Thin steel sheets, stacked 130 mm deep, form a transformer's core. Their lower edges would be shorted together if they stood on bare steel, so something must carry the core and insulate it from its feet.

- The gap between the sheets' edges and the foot's flat top is 20 mm.
- The foot is a bent channel, 60 mm wide, and runs on past the stack at front and rear. Its long edges are rounded to a radius of 10 mm, which leaves a flat top 40 mm wide.
- Load: 700 N, steady, with 120 Hz vibration.
- It must support every sheet.
- It sits in a hot, dry cabinet and goes through varnish and a baking oven with the core.
- Three in each unit, 1,800 a year.

A plain block is enough. GPO-3 glass-polyester laminate insulates, stands the bake and doesn't creep noticeably at this load: 700 N / (40 × 130 mm) = 0.13 MPa.

The block is 20 mm high to fill the gap and 130 mm long to reach every sheet. A width of 40 mm covers the foot's whole flat, with no margin at the sides, so the block is set in the middle by eye. If it lies 2 mm off, it still bears on 38 mm, at 0.14 MPa.

It is sawn to length from a 40 x 20 mm strip. It has no holes, as the core's weight holds it and the varnish then bonds it to the foot and the sheets.

The model, in CadQuery:

```python
"""Yoke pad. Keeps the edges of the sheets off the foot, which would short them."""

import cadquery as cq

LEG_W = 95
STACK = 130
WINDOW_H = 430
CLAMP_H = 90
CLAMP_SETBACK = 25
YOKE_PAD_W = 40
CORE_H = WINDOW_H + 2 * LEG_W
CLAMP_SPAN = WINDOW_H + 2 * CLAMP_SETBACK + CLAMP_H
YOKE_INSET = (CLAMP_SPAN + CLAMP_H - CORE_H) / 2  # from the clamps' outer flanges

pad = cq.Workplane("XY").box(YOKE_PAD_W, STACK, YOKE_INSET, centered=(True, True, False))

result = pad
```
